A gripper on an underwater arm has a narrow finger, 11 mm wide. This is the finger opposite. Together they must hold a 200 mm spanner steady across the jaws and also pick up an M8 nut.

Lengths are from the finger's pivot towards the tip, depths from the pivot's plane towards the other finger.

- Carrier: a tang 8 mm wide, from 16 to 25 mm long, 0 to 4 mm deep, with an M3 thread from its back at 20.5 mm.
- Rubber pad: 1.5 mm thick, from 41 to 48.8 mm; its face must lie 14.5 mm deep.
- The other finger ends at 50 mm.
- Grip 40 N at the tip, load 1 kg.
- Borated water.
- 10 a year.

A long tool held between two narrow fingers pivots; a nut needs a closed surface. This finger is 38 mm wide for the tool. Its two prongs, 7 mm wide and 24 mm apart, are joined by a bar at the tips, so a nut can't drop between them. The window ends 0.5 mm short of the pad, which is thus backed over its whole width.

From the side the finger leans inward from the tang to the pad. The pad lies in a rebate behind a 0.7 mm lip, which takes the pull along the finger, and still stands 0.8 mm proud to touch the work first.

At the root a slot 8.1 mm wide straddles the tang and stops the finger turning. One countersunk M3 screw through the 3.5 mm back holds it. Its countersink, 6.7 mm wide, would break out of a root end at 17.6 mm by 0.5 mm. The root therefore starts at 16.6 mm, which leaves a rim of 0.5 mm and still clears the foot of the tang by 0.6 mm.

Forty newtons bend the prongs with about 4 MPa, so aluminium is ample. At ten a year it is milled from the inside and from both sides, and the screw hole is countersunk from the back.

The model, in FreeCAD:

```python
"""Forked finger. The origin is its pivot; z runs towards the tip, and depths towards the other finger are negative x."""

import math
import FreeCAD as App
import Part
from FreeCAD import Vector

CLEARANCE = {2: 2.4, 2.5: 2.9, 3: 3.4, 4: 4.5}  # ISO 273 medium
SINK = 2.24  # ISO 10642 head, in screw diameters
PLUS_X = Vector(1, 0, 0)
PLUS_Y = Vector(0, 1, 0)
MINUS_X = Vector(-1, 0, 0)
JAW_HALF = 4
TANG = (16, 25)
TANG_SCREW = 20.5
FINGER_ROOT = TANG[0] + 0.6  # clears the foot of the tang, and leaves a rim of 0.5 beside the screw's countersink
FINGER_BACK = 3.5
FINGER_TIP = 50
FINGER_PAD = -14.5
PRONGS = (12, 19)
GRIP_PAD, GRIP_PAD_T, GRIP_PAD_PROUD = (41, 48.8), 1.5, 0.8  # rubber pads: from and to along the finger, thickness, height over the lip


def outline(*corners):
    """A polygon; a third number rounds that corner."""
    points = [Vector(c[0], c[1], 0) for c in corners]
    arcs, starts, ends = [], [], []
    for i, corner in enumerate(corners):
        p = points[i]
        radius = corner[2] if len(corner) > 2 else 0
        if not radius:
            arcs.append(None)
            starts.append(p)
            ends.append(p)
            continue
        u = (points[i - 1] - p).normalize()
        v = (points[(i + 1) % len(points)] - p).normalize()
        half = u.getAngle(v) / 2
        setback = radius / math.tan(half)
        middle = p + (u + v).normalize() * (radius / math.sin(half) - radius)
        start, end = p + u * setback, p + v * setback
        arcs.append(Part.Arc(start, middle, end).toShape())
        starts.append(start)
        ends.append(end)
    edges = []
    for i, arc in enumerate(arcs):
        edges.append(Part.LineSegment(ends[i - 1], starts[i]).toShape())
        if arc:
            edges.append(arc)
    return Part.Face(Part.Wire(edges))


def rect(x0, x1, y0, y1, radius=0):
    return outline((x0, y0, radius), (x1, y0, radius), (x1, y1, radius), (x0, y1, radius))


def along_y(sketch, y0, y1):
    """The sketch is drawn in x and z."""
    sketch.Placement = App.Placement(PLUS_Y * y0, App.Rotation(PLUS_X, 90))
    return sketch.extrude(PLUS_Y * (y1 - y0))


def along_x(sketch, x0, x1):
    """The sketch is drawn in y and z."""
    sketch.Placement = App.Placement(PLUS_X * x0, App.Rotation(Vector(1, 1, 1), 120))
    return sketch.extrude(PLUS_X * (x1 - x0))


def sink_cutter(at, way, d, depth):
    r = CLEARANCE[d] / 2
    head = Part.makeCone(SINK * d / 2, r, SINK * d / 2 - r, at, way)
    return head.fuse(Part.makeCylinder(r, depth, at, way))


def finger_side():
    lip = FINGER_PAD + GRIP_PAD_PROUD
    return outline((FINGER_BACK, FINGER_ROOT), (FINGER_BACK, TANG[1] + 2, 8), (FINGER_PAD + 5.5, FINGER_TIP, 2), (lip, FINGER_TIP),
                   (lip, GRIP_PAD[0]), (-JAW_HALF - 1, TANG[1], 8), (-JAW_HALF - 1, FINGER_ROOT))


def finger_cuts(finger):
    """The rebate for the pad, the slot for the carrier's tang, and its screw hole."""
    finger = finger.cut(along_y(rect(FINGER_PAD, FINGER_PAD + GRIP_PAD_T, TANG[1], GRIP_PAD[1]), -PRONGS[1], PRONGS[1]))
    finger = finger.cut(along_x(rect(-JAW_HALF - 0.05, JAW_HALF + 0.05, 0, TANG[1] + 2.5, 2.1), FINGER_PAD, 0))
    return finger.cut(sink_cutter(Vector(FINGER_BACK, 0, TANG_SCREW), MINUS_X, 3, FINGER_BACK))


def make_forked_finger():
    """A bar joins the tips of its prongs, so that it takes nuts and short bolts too."""
    inner, outer = PRONGS
    fork = along_y(finger_side(), -outer, outer)
    fork = fork.common(along_x(rect(-outer, outer, FINGER_ROOT, FINGER_TIP + 10, 7), FINGER_PAD, FINGER_BACK))
    fork = fork.cut(along_x(rect(-inner, inner, TANG[1] + 5, GRIP_PAD[0] - 0.5, 5), FINGER_PAD, FINGER_BACK))  # the bar lies behind the work
    return finger_cuts(fork).removeSplitter()


result = make_forked_finger()
Part.show(result)
```
